For large sewers, an inspection crawler carries its 140 mm tyres far out from its sides, and this part joins tyre to axle. The datum is the axle's 20 mm shoulder, outward positive. A hexagon, 13.92 mm across flats, stands out 5.6 mm from it, and a 22 mm disc on an M6 screw clamps the hub there. Inboard, a fixed bearing nose of 38 mm diameter ends at −0.5, and its 56 mm flange at −15.5.

The rubber tyre is 30 mm wide and starts at 50.5. Its free bore is 97.6 mm for 8 mm, then narrows to 68.3 mm at 72. A retaining ring with a 38 mm hole sits at 75, on three M3 screws on a 54 mm circle. A drop puts 790 N on the tyre, in grit and water. We need 1,200 a year.

The hub has to bridge some 50 mm between axle and tyre without much weight, so it is a 6061 tube, turned from a sawn billet and anodised. It is 60 mm outside and 38 mm inside. That bore lets the clamping disc and a long key reach the axle.

A 6 mm web carries a broached hexagon, 14 mm across flats. It stands 0.4 mm proud of the axle's tip, so the disc presses on the hub and not on the axle. Inboard, a 39 mm bore runs over the fixed nose with 0.5 mm around it. It guides the wheel on and keeps coarse grit from the seal. The hub ends 1 mm short of the flange.

The rim follows the tyre's bore at 100 and 70 mm, which stretches the rubber 2.5 %. Three M3 threads, 8 mm deep, lie in the thick end of the tube.

The model, in CadQuery:

```python
"""Wide hub. z runs outward, and the axle's 20 mm shoulder, the brief's datum, lies at z = 18.5."""

import math
import cadquery as cq

PITCH = 0.5
TAP_RUN_OUT = 2
DRILL_POINT = 140
WHEEL_SEAT = 18.5
WEB_T = 6
WHEEL_HEX = 14
CARRIER_SPIGOT = 38
HUB_D = 60
HUB_Z = 4
TYRE_Z = 69
TYRE_W = 30
RIM_D = 100
RING_T = 6
WHEEL_BORE = 38
RING_PCD = 54


def polar(r, degrees):
    return r * math.cos(math.radians(degrees)), r * math.sin(math.radians(degrees))


def ring_of(pcd, count, start=0):
    return [polar(pcd / 2, start + k * 360 / count) for k in range(count)]


def tapped_hole(d, depth):
    """A blind tapped hole, down from the origin. Threads stand at their major diameter."""
    r, core = d / 2, (d - PITCH) / 2
    end = depth + TAP_RUN_OUT * PITCH
    tip = end + core / math.tan(math.radians(DRILL_POINT / 2))
    return (
        cq.Workplane("XZ")
        .polyline([(0, 0), (r, 0), (r, -depth), (core, -depth), (core, -end), (0, -tip)])
        .close()
        .revolve(360, (0, 0, 0), (0, 1, 0))
    )


RING_Z = TYRE_Z + TYRE_W + 0.5 - RING_T
HUB_PILOT = CARRIER_SPIGOT + 1  # over the carrier's nose it guides the wheel on, and is a labyrinth before the seal
HUB_R = HUB_D / 2
PILOT_R = HUB_PILOT / 2
WEB_R = (WHEEL_HEX - 0.2) / 2
FILLET = 3

# The closed half section: up the outside, down the bore
piece = (
    cq.Workplane("XZ")
    .moveTo(HUB_R - 1.5, HUB_Z)
    .lineTo(HUB_R, HUB_Z + 1.5)
    .lineTo(HUB_R, TYRE_Z - FILLET)
    .threePointArc(
        (HUB_R + FILLET * (1 - math.sqrt(0.5)), TYRE_Z - FILLET * (1 - math.sqrt(0.5))),
        (HUB_R + FILLET, TYRE_Z),
    )
    .lineTo(RIM_D / 2, TYRE_Z)  # the tyre's seat
    .lineTo(RIM_D / 2, TYRE_Z + 8)
    .lineTo(35, RING_Z - 3)
    .lineTo(35, RING_Z)
    .lineTo(WHEEL_BORE / 2, RING_Z)
    .lineTo(WHEEL_BORE / 2, WHEEL_SEAT + WEB_T)
    .lineTo(WEB_R, WHEEL_SEAT + WEB_T)
    .lineTo(WEB_R, WHEEL_SEAT + 0.8)
    .lineTo(WEB_R + 0.8, WHEEL_SEAT)
    .lineTo(PILOT_R, WHEEL_SEAT)
    .lineTo(PILOT_R, HUB_Z + 1)
    .lineTo(PILOT_R + 1, HUB_Z)
    .close()
    .revolve(360, (0, 0, 0), (0, 1, 0))
)

hexagon = (
    cq.Workplane("XY", origin=(0, 0, WHEEL_SEAT))
    .polygon(6, WHEEL_HEX / math.cos(math.radians(30)))
    .extrude(WEB_T)
)
piece = piece.cut(hexagon)

for x, y in ring_of(RING_PCD, 3, 180):
    piece = piece.cut(tapped_hole(3, 8).translate((x, y, RING_Z)))

result = piece
```
